- Holds one end of a door's hinge pin in a steel cabinet. Each of the two hinges has one above and one below the door's knuckle.
- Datum: the pin's axis, vertical; x to the right, y to the rear. The pin is 5 mm in diameter.
- Cabinet frame: a gutter with its floor at y = 15 and the side of its lip at x = 11.8. The corner between them has a 1.2 mm radius.
- Shut door: the back of its face is at y = −5.5. Its left edge flange, from x = −9 to −7.5, reaches y = 1 within a notch 7 high at this part's level. The foam gasket on its back begins at x = 7.25, runs to the right past the lip, and reaches y = 2.5.
- The door swings 105° toward the front, and nothing may touch.
- Load: a 50 N push at the lock against the open door's stop pulls 50 × 296 / 70 = 211 N in the stay. The stay pulls just below the lower hinge, which takes up to 220 N: 110 N on each support. The door weighs about 4 kg.
- Indoors. 4,800 a year.

The pin stands in front of a gutter, and the door's edge swings through the space between them. A straight arm would be in its way, so the lug is cranked: behind the eye its left side lies 4 mm right of the axis. At 105° the notched flange comes to 3.3 mm, which leaves 0.7 mm.

The eye has a radius of 5 mm, 0.5 mm short of the door's back. The foot fits into the corner of gutter floor and lip and is welded to both; a 2 mm chamfer clears the corner's radius. The front right edge slopes back from the eye to the lip to pass the door's gasket, with only 0.1 mm to spare: foam stuck on further left touches the lug and is dented, though it still seals on the lip.

I use 4 mm S355, which leaves 1.5 mm above and below in the 7 mm notch. At the crank's inner corner the lug is 4.6 mm wide. There 110 N at 7.3 mm gives 803 / (4 × 4.6² / 6) = 57 MPa.

The outline is cut by laser. The eye is then drilled to 5.2 mm for a true bore, and the lug is powder-coated with the body, its eye masked.

CAD program (build123d, mm):

```python
"""Hinge lug. A cranked eye, welded into the corner between the gutter's floor and its lip; the door's edge swings into the crank."""

from build123d import *

WALL_T = 1.2  # sides and back
WIDTH = 400
STILE = 24
REBATE = 22
GUTTER = 24
RELIEF = 2
OPENING_X = WIDTH / 2 - STILE
LIP_X = OPENING_X - GUTTER
GAP = 2
DOOR_W = 2 * (OPENING_X - GAP)
HINGE_X = -DOOR_W / 2 + 9
HINGE_Y = 7
PIN_HOLE = 5.2
EYE_R = 5
EYE_T = 4
CRANK_X = 4
CRANK_Y = (6, 8)
CUT = Mode.SUBTRACT

foot, lip = REBATE - HINGE_Y, -LIP_X - WALL_T - HINGE_X
with BuildPart() as lug:
    with BuildSketch() as outline:
        Polygon((0, 0), (EYE_R, 0), (lip, CRANK_Y[1]), (lip, foot), (CRANK_X, foot), (CRANK_X, CRANK_Y[0]), align=None)
        chamfer(outline.vertices().group_by(Axis.Y)[-1].sort_by(Axis.X)[-1], RELIEF)
        Circle(EYE_R)
        Circle(PIN_HOLE / 2, mode=CUT)
    extrude(amount=EYE_T / 2, both=True)

result = lug.part
```
